A servo motor's pinion (9 teeth, module 0.2, 20°, shift +0.5) drives this gear at up to 4,600 rpm, and the gear drives the next wheel in the train. It spins on a fixed, greased 1.38 mm pin; from its underside, the motor pinion stands 5.6 mm away and reaches 0.9 mm up, under a fixed hood that begins at 1.1 mm, while the next wheel (46 teeth, module 0.2, shift -0.34) is 5.75 mm away, above the hood, from 2.6 to 3.6 mm. Reductions of about 5.2 and 4.2 are wanted. Another gear rests on its top face at 3.85 mm, the case allows a radius of 5.0 mm, and stall torque is 9.4 mN m. One goes into each of 200,000 servos a year.

The two meshes lie on different floors, with a fixed hood between them. So the gear is a thin wheel at the bottom, a plain hub and a pinion on top.

The wheel has 47 teeth of module 0.2 and a 9.6 mm tip circle. It is only 0.8 mm thick, which leaves 0.3 mm under the hood. The hub is 1.55 mm long and tapers slightly, and it lifts the pinion to the next wheel. The pinion has 11 teeth and is 1.5 mm long, so it overlaps that wheel at both faces.

Between the pinion's tooth root and the bore there is just 0.27 mm of wall, too little for a separate pinion pressed on a sleeve. The whole gear is moulded from 42CrMo4 powder, sintered, broached to 1.4 mm and hardened. One face is ground to bring the length to 3.85 mm, because the next gear runs on it.

The part in CadQuery (millimetres):

```python
"""First gear."""

import math
import cadquery as cq


class Teeth:
    def __init__(self, module, count, shift, tip_d, face, thinned):
        self.module = module
        self.count = count
        self.shift = shift
        self.tip_d = tip_d
        self.face = face
        self.thinned = thinned


FIRST_WHEEL = Teeth(0.2, 47, -0.5, 9.6, 0.8, 0.03)
FIRST_PINION = Teeth(0.2, 11, 0.6, 2.82, 1.5, 0)
PRESSURE_ANGLE = 20
LEAD_IN = 0.1
FIRST_L = 3.85
LONG_BORE = 1.4


def level(z):
    return cq.Workplane("XY", origin=(0, 0, z))


def polar(radius, angle):
    return radius * math.cos(angle), radius * math.sin(angle)


def root_d(teeth):
    return teeth.module * (teeth.count - 2.5 + 2 * teeth.shift)


def toothed_outline(teeth, z):
    """Involute teeth, the first on +X; each flank is two arcs through five points of the involute, and radial below the base circle."""
    angle = math.radians(PRESSURE_ANGLE)
    pitch_r = teeth.module * teeth.count / 2
    base_r, root_r, tip_r = pitch_r * math.cos(angle), root_d(teeth) / 2, teeth.tip_d / 2
    thickness = teeth.module * (math.pi / 2 + 2 * teeth.shift * math.tan(angle)) - teeth.thinned
    pitch, foot_r = 2 * math.pi / teeth.count, max(base_r, root_r)

    def half_angle(r):
        at = math.acos(base_r / r)
        return thickness / (2 * pitch_r) + math.tan(angle) - angle - math.tan(at) + at

    flank = [(r, half_angle(r)) for r in (foot_r + (tip_r - foot_r) * share for share in (0, 0.15, 0.35, 0.65, 1))]
    foot = flank[0][1]
    outline = level(z).moveTo(*polar(root_r, -foot))
    for middle in (k * pitch for k in range(teeth.count)):
        up = [polar(r, middle - a) for r, a in flank]
        down = [polar(r, middle + a) for r, a in reversed(flank)]
        if root_r < base_r:
            outline = outline.lineTo(*up[0])
        outline = (
            outline.threePointArc(up[1], up[2])
            .threePointArc(up[3], up[4])
            .threePointArc(polar(tip_r, middle), down[0])
            .threePointArc(down[1], down[2])
            .threePointArc(down[3], down[4])
        )
        if root_r < base_r:
            outline = outline.lineTo(*polar(root_r, middle + foot))
        outline = outline.threePointArc(
            polar(root_r, middle + pitch / 2), polar(root_r, middle + pitch - foot)
        )
    return outline.close()


wheel = FIRST_WHEEL
pinion = FIRST_PINION
length = FIRST_L
bore = LONG_BORE

hub_h = length - wheel.face - pinion.face
hub = cq.Solid.makeCone(
    pinion.tip_d / 2 + 2 * LEAD_IN, pinion.tip_d / 2 + LEAD_IN, hub_h, pnt=cq.Vector(0, 0, wheel.face)
)
lead_in = cq.Solid.makeCone(bore / 2 + LEAD_IN, bore / 2, LEAD_IN)

result = (
    toothed_outline(wheel, 0)
    .extrude(wheel.face)
    .union(cq.Workplane(obj=hub))
    .union(toothed_outline(pinion, length - pinion.face).extrude(pinion.face))
    .cut(level(0).circle(bore / 2).extrude(length))
    .cut(cq.Workplane(obj=lead_in))
)
```
